At the front right of a wing dolly, the upper cross beam runs out beyond a shorter lower beam to reach its caster. This brace ties the end of the lower beam to the overhang. Datum: the end face of the lower beam, at its mid-height.

- Lower beam: square tube of 120 × 4 mm, cut off upright and open at its end.
- Upper beam: 120 mm wide, its level underside 237 mm above the datum.
- The brace rises outward at 45°, in the beams' common mid-plane.
- Load: 24 kN along its axis, from a caster bearing 900 kg.
- Must not hang below the lower beam.
- Outdoor use, one per dolly, 40 a year.

A short diagonal with 24 kN along it needs little steel. A square tube of 100 × 4 mm has about 1,500 mm², so the stress is 16 MPa. Its size comes from the upper joint: under a beam 120 mm wide it leaves 10 mm a side for a fillet weld.

Both ends are sawn at 45°, one to stand against the upright plate on the lower beam's end, the other to lie under the upper beam. The cut faces are therefore square to each other. A 45° cut makes a 100 mm tube 141 mm high, more than the beam's 120. I start the axis 12 mm above the beam's middle, which keeps the lower edge inside the beam and gives 318 mm along the axis. The surplus, about 23 mm, stands above the lower beam.

The lower joint needs a plate on the beam's end. Against the open tube, the brace's sides would stand 6 mm inside its walls with nothing behind them; above the beam, the brace's own end would gape 17 mm to the rain. I therefore ask the lower beam's designer for an S355 plate 120 mm wide, 150 mm high and 8 mm thick, flush with the beam's sides and underside, bevelled 4 mm there and welded all round before the brace is welded in. In front this weld is ground flush, because the pintle hook's plate goes over it. The brace stands on the end plate, 8 mm outside the datum, which leaves its length as it is. Below the brace only 1 mm of plate is left, for a sealing run; the two upright welds alone, each 119 mm long with a 3 mm throat, hold the 24 kN at 34 MPa.

S355 tube is sawn and drilled with one 6 mm vent for welding, then painted with the dolly.

CAD program (build123d, mm):

```python
"""Knee brace, drawn along z. The origin is where its axis meets the lower cut, on the lower beam's end plate, 8 outside the datum and 12 above its level; x points up and inward."""

from math import radians, sqrt, tan
from build123d import *

MITRE_ROUND = 0.2
DOLLY_TOP = 635
DOLLY_LOW = 278
BEAM = 120
STRUT = 100
TUBE_WALL = 4
UP = (Align.CENTER, Align.CENTER, Align.MIN)


def seat(origin, z=(0, 0, 1), x=None):
    return Location(Plane(origin, x_dir=x, z_dir=z))


def oblong(w, l, radius=0):
    with BuildSketch() as sketch:
        RectangleRounded(w, l, radius) if radius else Rectangle(w, l)
    return sketch.sketch


def break_ends(p, size):
    """Chamfers the square ends of a bar or tube along z, and rounds the feather edge of a mitre."""
    if size:
        for mitre in [face for face in p.faces().filter_by(GeomType.PLANE) if 0.5 < abs(face.normal_at().Z) < 0.99]:
            fillet(mitre.edges(), MITRE_ROUND)
        chamfer([edge for end in p.faces().filter_by(Axis.Z) for edge in end.edges()], size)


def rod(d, start, end, points=((0, 0),), on=Location(), mode=Mode.ADD):
    """A round of diameter d from z = start to end at each point of a seat."""
    with Locations(*[on * Pos(x, y, min(start, end)) for x, y in points]):
        Cylinder(d / 2, abs(end - start), align=UP, mode=mode)


def bore(d, points=((0, 0),), start=-1, end=100, on=Location()):
    rod(d, start, end, points, on, Mode.SUBTRACT)


def block(w, l, start, end, points=((0, 0),), radius=0, on=Location(), mode=Mode.ADD):
    for x, y in points:
        extrude(on * Pos(x, y, min(start, end)) * oblong(w, l, radius), abs(end - start), mode=mode)


def box_tube(w, h, wall, length, mitres=(0, 0), vent=True):
    """Hollow section along z from 0, w along x. A mitre leans its cut by tan(angle) times x. The vent lets the air out in welding."""
    block(w, h, -w, length + w, radius=2 * wall)
    block(w - 2 * wall, h - 2 * wall, -w, length + w, radius=wall, mode=Mode.SUBTRACT)
    for z, mitre, keep in zip((0, length), mitres, (Keep.TOP, Keep.BOTTOM)):
        split(bisect_by=Plane((0, 0, z), z_dir=(-tan(radians(mitre)), 0, 1)), keep=keep)
    if vent:
        bore(6, start=h / 2 - wall - 1, end=h, on=seat((0, 0, length / 2), (0, -1, 0)))


BEAM_SOLE = DOLLY_TOP - BEAM
size = STRUT
length = (BEAM_SOLE - DOLLY_LOW - 12) * sqrt(2)
mitres = (45, -45)
wall = TUBE_WALL
edge = 0

with BuildPart() as p:
    box_tube(size, size, wall, length, mitres)
    break_ends(p, edge)

result = p.part
```
